The two front legs of a drone's landing gear want to spread when it touches down, and this part ties them together.

The legs are 28 mm tubes of 6061 aluminium with a 3 mm wall. Where the brace meets them, their axes are 641 mm apart. They lie in one plane with the brace and lean toward each other going up, each at 65.5° to the brace's own axis. The joint is permanent.

A hard landing puts about 1.7 kN into each leg, which spreads them with some 0.8 kN; the joints also see bending as the legs flex. Rain, mud and grit are normal. Fifty a year.

A straight round tube does this with nothing added. I take 20 mm with a 2 mm wall: its section is 113 mm², so 0.8 kN pulls it to only 7 MPa. Bending at the joints is the real load, and it is why I don't go down to a thin rod.

The legs are 6061, so the brace is too, and it is welded to them. It is sawn from stock tube, and each end is coped to the 28 mm leg at its 65.5° lean, so that the weld runs round a close joint.

Welding softens this alloy. The brace is therefore bought and welded in T4, as the legs are, and aged to T6 together with the finished gear, which brings back much of the strength beside the welds, and then coated with it. Tube bought in T6 would gain little from the ageing and stay soft there. With both ends closed the tube would trap hot gas, so a 3 mm vent goes through one wall at mid-length.

CAD program (CadQuery, mm):

```python
"""Front brace."""

import math
import cadquery as cq

Z_LOW = 680
NODE_X = 447
SKID_D = 28
BRACE_D = 20
BRACE_WALL = 2
SKID_X, SKID_Y = (-486, -195, -65, 249, 385, 590), (362, 440)
LEG_CROSS = 45
LEG_SHOULDER = 150
BRACE_Z = (203, 270)
BRACE_VENT = 3
BOTH = (1, -1)


def brace_seat(end):
    """Where the brace at +x (1) meets the far skid's leg, and that leg's direction."""
    low = cq.Vector(SKID_X[-1], SKID_Y[1], SKID_D / 2)
    high = cq.Vector(NODE_X, LEG_SHOULDER, Z_LOW - LEG_CROSS)
    return low + (high - low) * ((BRACE_Z[end] - low.z) / (high.z - low.z)), (high - low).normalized()


end = 1

at, leg = brace_seat(end)
brace = (
    cq.Workplane("YZ", origin=(-at.y, 0, 0))
    .circle(BRACE_D / 2)
    .circle(BRACE_D / 2 - BRACE_WALL)
    .extrude(2 * at.y)
)
for s in BOTH:
    seat = cq.Plane(
        origin=(s * at.y, 0, 0),
        xDir=(0, 1, 0),
        normal=(s * leg.y, 0, math.hypot(leg.x, leg.z)),
    )
    brace = brace.cut(cq.Workplane(seat).cylinder(80, SKID_D / 2))

# vent for welding
brace = brace.cut(cq.Workplane("XY").circle(BRACE_VENT / 2).extrude(-BRACE_D))

result = brace
```
